This gear turns a micro servo's control horn and its angle sensor. Datum: underside of the wheel, on its axis, mm.
- Driving pinion: 8 teeth, module 0.35, 22.5°, shift +0.45, 5.9 toward +x, full teeth to z 3.1. Reduction 25:8.
- Sensor shaft from below: 1.2 diameter, end z 2.9 with a 0.1 chamfer; its top 2.0 has a flat, 0.95 across, which faces +x at mid-travel.
- Cover: room 9.82 across, roof z 3.5. Bearing bore 4.04, to z 4.65. The bearing's ring, radius 2.9, hangs to z 2.9; from 102° to 258° off +x it continues to z 1.05. Those ends must stop the gear at ±90°.
- Horn: 20-tooth, 3.9 spline from z 4.65 to 7.15, 1.7 screw.
- Another gear ends at z -0.1.

Stall torque is 98 mN·m. Fitting the horn pushes down with 50 N, which the sensor shaft takes. Humid air, greased; 300,000 a year.

Wheel, journal and spline are one acetal moulding, which runs in a plastic bore without a ball bearing and keeps its size in damp air. The 25 teeth have a 3.3 mm face, because stall puts 98 / 4.47 = 22 N on them.

A track in the top, out to radius 3.05, takes the cover's bearing. Its floor, 0.9 mm up, clears the bearing by 0.15 mm. A 24° lug bridges the track and meets the bearing's ends at 90° each way, at 29 MPa in stall. It ends 0.3 mm under the full ring. A thrust ring stands 0.1 mm above the teeth, so they don't rub the roof.

The journal is 3.96 mm, and the 3.9 mm spline passes through the same bore. The D-shaped hole grips the sensor shaft by 0.03 mm, and its floor takes the 50 N. That is about 79 MPa on the shaft's chamfered end, so it needs a test. The 1.4 mm screw pilot stops 0.75 mm above it.

The part in CadQuery (millimetres):

```python
"""Output gear. Origin on the underside of the wheel."""

import math
import cadquery as cq

UPPER_SEAM = 12.5
TOWER_TOP = 20.8
INSIDE_R = 0.25
THIN = 0.95  # roof of the cover's tower, which stands over this gear
WELL = 0.55  # from the seam under the cover down to the deck that carries the gears
LEAD_IN, LEAD_IN_L = 0.15, 0.3  # taper of bores, pegs and tooth ends, across and along
END_FLOAT = 0.1
DECK_TOP = UPPER_SEAM - WELL
TOWER_CEILING = TOWER_TOP - THIN
COLLAR_H = 0.2
SLEEVE_H = 0.6
BACKLASH = 0.02  # on true centres; under load the bearing play doubles it
OUTPUT_WHEEL = dict(count=25, module=0.35, angle=22.5, shift=-0.07, tip=4.71, foot=4.11, root=3.96)
FIRST_FACE, SECOND_FACE, THIRD_FACE, OUTPUT_FACE, WHEEL_GAP, DECK_GAP = 0.8, 0.8, 1.7, 3.3, 0.3, 0.2
FIRST_Z = DECK_TOP + DECK_GAP
SECOND_Z = FIRST_Z + FIRST_FACE + WHEEL_GAP
THIRD_Z = SECOND_Z + SECOND_FACE + WHEEL_GAP
OUTPUT_Z = THIRD_Z + THIRD_FACE + WHEEL_GAP
STACK_TOP = TOWER_CEILING - END_FLOAT
SHAFT_D = 3.96
SHAFT_TOP = 23.5
SHAFT_CHAMFER = 0.3
SPLINE_TEETH, SPLINE_TIP_D, SPLINE_ROOT_D, HORN_PILOT_D, HORN_PILOT_H = 20, 3.9, 3.6, 1.4, 3.5
THRUST_D, TRACK_R, LUG_ANGLE, OUTPUT_WEB = 7.6, 3.05, 24, 0.9
KEY_DEPTH, KEY_ROUND, KEY_PRESS = 2.9, 1.2, 0.03  # bore for the potentiometer's shaft: depth, round length, interference
POT_SHAFT_D = 1.2
POT_FLAT = 0.95


def polar(r, degrees):
    return r * math.cos(math.radians(degrees)), r * math.sin(math.radians(degrees))


def level(z):
    return cq.Workplane("XY", origin=(0, 0, z))


def lead_in_hole(d, depth):
    """A cored hole with a tapered mouth, running down from the origin."""
    return (
        cq.Workplane("XZ")
        .polyline([(0, 0), (0, -depth), (d / 2, -depth), (d / 2, -LEAD_IN_L), (d / 2 + LEAD_IN, 0)])
        .close()
        .revolve(360, (0, 0, 0), (0, 1, 0))
    )


def gear_outline(count, module, angle, shift, tip, foot, root):
    """Involute spur teeth with rounded roots, the first of them on +X."""
    alpha = math.radians(angle)
    pitch = module * count / 2
    base = pitch * math.cos(alpha)
    thickness = module * (math.pi / 2 + 2 * shift * math.tan(alpha)) - BACKLASH / 2

    def half_angle(r):
        roll = math.acos(base / r)
        return math.degrees(thickness / (2 * pitch) + math.tan(alpha) - alpha - math.tan(roll) + roll)

    radii = [foot + (tip - foot) * (k / 4) ** 1.5 for k in range(5)]
    step = 360 / count
    outline = level(0).moveTo(*polar(foot, -half_angle(foot)))
    for k in range(count):
        rise, fall = ([polar(r, k * step + side * half_angle(r)) for r in radii] for side in (-1, 1))
        outline = (
            outline.spline(rise[1:], includeCurrent=True)
            .lineTo(*fall[-1])
            .spline(fall[-2::-1], includeCurrent=True)
            .threePointArc(polar(root, (k + 0.5) * step), polar(foot, (k + 1) * step - half_angle(foot)))
        )
    return outline.close()


def spline_outline(z):
    """Rounded teeth, just inside the journal so that they pass through the tower's bore."""
    step = 360 / SPLINE_TEETH
    flank = (SPLINE_TIP_D + SPLINE_ROOT_D) / 4
    outline = level(z).moveTo(*polar(flank, -step / 4))
    for k in range(SPLINE_TEETH):
        outline = outline.threePointArc(
            polar(SPLINE_TIP_D / 2, k * step), polar(flank, (k + 0.25) * step)
        ).threePointArc(polar(SPLINE_ROOT_D / 2, (k + 0.5) * step), polar(flank, (k + 0.75) * step))
    return outline.close()


top, journal_top = SHAFT_TOP - OUTPUT_Z, TOWER_TOP + COLLAR_H - OUTPUT_Z
lug_top = TOWER_CEILING - SLEEVE_H - WHEEL_GAP - OUTPUT_Z
gear = gear_outline(**OUTPUT_WHEEL).extrude(OUTPUT_FACE)

# Thrust ring, the track for the cover's bearing with the stop lug across it, and the journal
gear = gear.union(level(0).circle(THRUST_D / 2).extrude(STACK_TOP - OUTPUT_Z))
track = (
    level(OUTPUT_WEB)
    .moveTo(*polar(SHAFT_D / 2, LUG_ANGLE / 2))
    .lineTo(*polar(TRACK_R, LUG_ANGLE / 2))
    .threePointArc((-TRACK_R, 0), polar(TRACK_R, -LUG_ANGLE / 2))
    .lineTo(*polar(SHAFT_D / 2, -LUG_ANGLE / 2))
    .threePointArc((-SHAFT_D / 2, 0), polar(SHAFT_D / 2, LUG_ANGLE / 2))
    .close()
    .extrude(OUTPUT_FACE)
    .faces("<Z")
    .edges()
    .fillet(INSIDE_R)
)
gear = (
    gear.cut(track)
    .cut(level(lug_top).circle(TRACK_R).extrude(OUTPUT_FACE))
    .union(level(lug_top).circle(SHAFT_D / 2).extrude(journal_top - lug_top))
)

# Spline, its end chamfered for the horn
gear = gear.union(spline_outline(journal_top).extrude(top - journal_top))
end_chamfer = (
    cq.Workplane("XZ")
    .polyline([
        (SHAFT_D / 2 - 2 * SHAFT_CHAMFER, top + SHAFT_CHAMFER),
        (SHAFT_D / 2 + SHAFT_CHAMFER, top - 2 * SHAFT_CHAMFER),
        (SHAFT_D / 2 + SHAFT_CHAMFER, top + SHAFT_CHAMFER),
    ])
    .close()
    .revolve(360, (0, 0, 0), (0, 1, 0))
)
gear = gear.cut(end_chamfer).cut(lead_in_hole(HORN_PILOT_D, HORN_PILOT_H).translate((0, 0, top)))

# Bore that grips the potentiometer's shaft all round: round, then a ramp onto the flat; the shaft's end bears on its floor
flat = POT_FLAT - POT_SHAFT_D / 2 - KEY_PRESS / 2
key = (
    cq.Workplane("XZ")
    .polyline([
        (flat + 2 * LEAD_IN, KEY_ROUND - LEAD_IN_L),
        (flat + 2 * LEAD_IN, KEY_DEPTH),
        (flat, KEY_DEPTH),
        (flat, KEY_ROUND + LEAD_IN_L),
    ])
    .close()
    .extrude(POT_SHAFT_D, both=True)
)
bore = lead_in_hole(POT_SHAFT_D - KEY_PRESS, KEY_DEPTH).rotate((0, 0, 0), (1, 0, 0), 180).cut(key)

result = gear.cut(bore)
```
